Needed: the upper half of a hand-changed glass cartridge for a laser head's exit. It clamps the glass to the lower ring and keeps the cartridge from falling while its main screws are out. Datum: beam axis and the collar's end face, z up, mm.
- Collar: bore 126 from z 0 to a floor at z 7.
- Three spring balls, 1.5 across, point inward at z 3.5, their tips on radius 62.7. They must hold the 2 N cartridge in any of four positions, 90° apart.
- Glass: 116 across, z 2 to 5, centred by a rubber ring of 1.2 cord. A sponge ring on top, 112 to 117.6 across, is squeezed to 0.85.
- Lower ring: meets this part at z 0, with a land 117.9 across and 1.15 high. M2 screws on radius 61 at 30°, 150° and 270° reach 4.2 above z 0.
- Light needs 110 clear.
- 200 a year.

The balls must catch in four positions, so they get a groove all round instead of single dimples. That makes this a lathe part, turned from 6061.

The outside is 125.8 mm, which slides into the 126 bore by hand. The top stands at z 6.85, 0.15 mm short of the collar's floor, so the cartridge seats on its lower face only. The groove is 1.1 mm wide and 0.35 mm deep, and its floor lies 0.15 mm beyond the balls' tips.

A 118 mm bore leaves 1 mm round the glass, where the 1.2 mm rubber ring is squeezed and centres it. Above, a 1 mm lip reaches in to 110 mm, presses the sponge and shades it. The M2 threads run right through the rim. They leave only 0.55 mm of metal behind the groove, and 0.4 mm at the top edge, where the outside has a 0.5 mm chamfer; that is the part's thinnest place.

The model, in OpenSCAD:

```openscad
// Window keeper. The collar's end face, z 0 in the brief, lies at z = -44 here.

$fn = 360;
eps = 0.01;

LEAD_IN = 0.5;
COLLAR_END = -44;
CLEAR_D = 110;
WINDOW_T = 3;
OUTER_WINDOW_Z = -42;
WINDOW_SEAT = 118;
SEAL_GAP = 0.85;
KEEPER_D = 126;
KEEPER_TOP = -37.15;
KEEPER_SCREWS = circle_of(61, 3, 30);
PLUNGER_Z = -40.5;
DETENT = [1.1, 0.35];

lip = OUTER_WINDOW_Z + WINDOW_T + SEAL_GAP;
rim = KEEPER_D - 0.2;
low = PLUNGER_Z - DETENT[0] / 2;
high = PLUNGER_Z + DETENT[0] / 2;
floor_d = rim - 2 * DETENT[1];

function polar(radius, angle) = radius * [cos(angle), sin(angle)];

function circle_of(radius, count, first = 0) =
    [for (k = [0 : count - 1]) polar(radius, first + 360 * k / count)];

function at(corner) = [corner[0] / 2, corner[1]];

// A through hole
module hole(places, z, d, depth) {
    for (p = places)
        translate([p[0], p[1], z - eps])
            cylinder(d = d, h = depth + 2 * eps);
}

// The sketch of a turned piece: corners of diameter, height and, if it is broken, chamfer.
module half_section(corners) {
    n = len(corners);
    polygon([
        for (k = [0 : n - 1])
            let (c = corners[k], p = at(c))
            each len(c) > 2
                ? [for (j = [k + n - 1, k + 1])
                      let (q = at(corners[j % n]))
                      p + c[2] * (q - p) / norm(q - p)]
                : [p]
    ]);
}

module keeper() {
    difference() {
        rotate_extrude()
            half_section([
                [rim, COLLAR_END],
                [rim, low],
                [floor_d, low],
                [floor_d, high],
                [rim, high],
                [rim, KEEPER_TOP, LEAD_IN],
                [CLEAR_D, KEEPER_TOP],
                [CLEAR_D, lip],
                [WINDOW_SEAT, lip],
                [WINDOW_SEAT, COLLAR_END, 0.3]
            ]);
        hole(KEEPER_SCREWS, COLLAR_END, 2, KEEPER_TOP - COLLAR_END);
    }
}

keeper();
```
